Job: seal a motor lead where it leaves a round, watertight plastic cup through a slot. Radii are from the cup's axis, depths from its mouth, in mm.

- Lead: 5 in diameter, 11 deep, radial; its plug is fitted beforehand and is too big to thread through.
- Slot: open to the mouth, 16.5 deep, 11 wide at the foot and 11.7 at the mouth, with R3 lower corners.
- Cup wall at the slot: inside R33.6; outside R36, thickening to R37.5 above 7 deep.
- An O-ring seat, R35.2 from 4.6 to 2 deep, runs round inside the mouth and is interrupted by the slot. Above it a lead-in widens to R35.85.
- Lid: flat plate on the mouth, with a shoulder of R35.1 reaching 2 deep and below it a spigot of R33.6 reaching 6 deep that carries a greased 2 mm O-ring.
- Motor inside: R28.5.
- Rain, and the lead flexes as the cup moves. 30,000 a year.

Because the plug is already on, the lead must enter from the side. A 1 mm slit runs from the lead's hole down to the underside; the grommet is clipped over the lead and pushed down the slot. It is 0.7 mm oversize on each side, so the slot squeezes it by 1.4 mm in width and shuts the slit. The hole is 4.6 mm and grips the 5 mm lead.

Flanges inside and outside the wall, wider than the slot, keep it from being pulled through when the lead flexes.

The hard place is the lid's O-ring, which must cross the slot. The grommet's inner face therefore carries on the cup's own seat at R35.2 and its lead-in, so the ring finds an unbroken track. The top stands 0.3 mm above the mouth, and the lid's plate presses it down.

EPDM stands weather and stays elastic. Mineral grease would swell it, so the lid's O-ring is fitted with silicone grease. The grommet is pressed in a mould that parts between the flanges and draws along the lead.

CAD program (CadQuery, mm):

```python
"""Grommet. Clipped over the lead and pushed down the cup's slot, which closes its slit; the lid (CAP in the names) holds it down, and the lid's O-ring runs across it.
Z runs up the cup's axis, with the mouth at z = 103; the lead leaves along +Y."""

from math import radians, tan
import cadquery as cq


def turned(profile):
    """A body of revolution from points (r, z)."""
    return cq.Workplane("XZ").polyline(profile).close().revolve(360, (0, 0, 0), (0, 1, 0))


CUP_TOP = 103


def lead_keyhole(start, end):
    """The hole that grips the blade motor's lead, along z, and the slit below it by which it is clipped on."""
    return (
        cq.Workplane(CUP_LEAD)
        .workplane(offset=start)
        .circle(LEAD_GRIP / 2)
        .extrude(end - start)
        .moveTo(0, -5)
        .rect(LEAD_SLIT, 10)
        .extrude(end - start)
    )


CUP_D = 70
LEAD_GRIP = 4.6
LEAD_SLIT = 1
LEAD_Z = 92
LEAD_SLOT = [(-5.5, -5.5), (5.5, -5.5), (5.9, 14), (-5.9, 14)]  # round the lead, and open to the cup's mouth
LEAD_SLOT_R = 3
CUP_RIM = 75
CAP_SPIGOT = 67.2
CAP_SEAT = (1.6, 2.6)
CAP_LEAD_IN = 2
CAP_LEAD_ANGLE = 18
CAP_SEAT_R, CAP_SEAT_Z, CAP_FOOT_Z = CAP_SPIGOT / 2 + CAP_SEAT[0], CUP_TOP - CAP_LEAD_IN - CAP_SEAT[1], CUP_TOP - 6
CAP_MOUTH_R = CAP_SEAT_R + CAP_LEAD_IN * tan(radians(CAP_LEAD_ANGLE))
CUP_LEAD = cq.Plane(origin=(0, 0, LEAD_Z), xDir=(-1, 0, 0), normal=(0, 1, 0))


def lead_slot(grow, end=CUP_RIM):
    """The cup's slot for the lead, grown outward by grow."""
    start = CUP_D / 2 - 5
    return (
        cq.Workplane(CUP_LEAD)
        .workplane(offset=start)
        .polyline(LEAD_SLOT)
        .close()
        .offset2D(grow, "intersection")
        .extrude(end - start)
        .edges("|Y and <Z")
        .fillet(LEAD_SLOT_R + grow)
    )


top, ledge, bore, rim = CUP_TOP + 0.3, CAP_FOOT_Z - 0.6, CAP_SPIGOT / 2, CUP_RIM / 2
inner, outer = bore - 1.6, rim + 1.5
flanges = [
    [(inner, 80), (bore - 0.1, 80), (bore - 0.1, ledge), (inner, ledge)],
    [(rim + 0.15, CUP_TOP - 4.5), (outer, CUP_TOP - 4.5), (outer, top), (rim + 0.15, top)],
]

grommet = turned([
    (inner, 80),
    (outer, 80),
    (outer, top),
    (CAP_MOUTH_R + 0.1, top),
    (CAP_SEAT_R, CUP_TOP - CAP_LEAD_IN),
    (CAP_SEAT_R, CAP_SEAT_Z),
    (bore + 0.1, CAP_SEAT_Z),
    (bore + 0.1, ledge),
    (inner, ledge),
]).intersect(lead_slot(0.7))
for flange in flanges:
    grommet = grommet.union(turned(flange).intersect(lead_slot(2.4)))
grommet = grommet.cut(lead_keyhole(inner - 2, outer + 2))

result = grommet
```
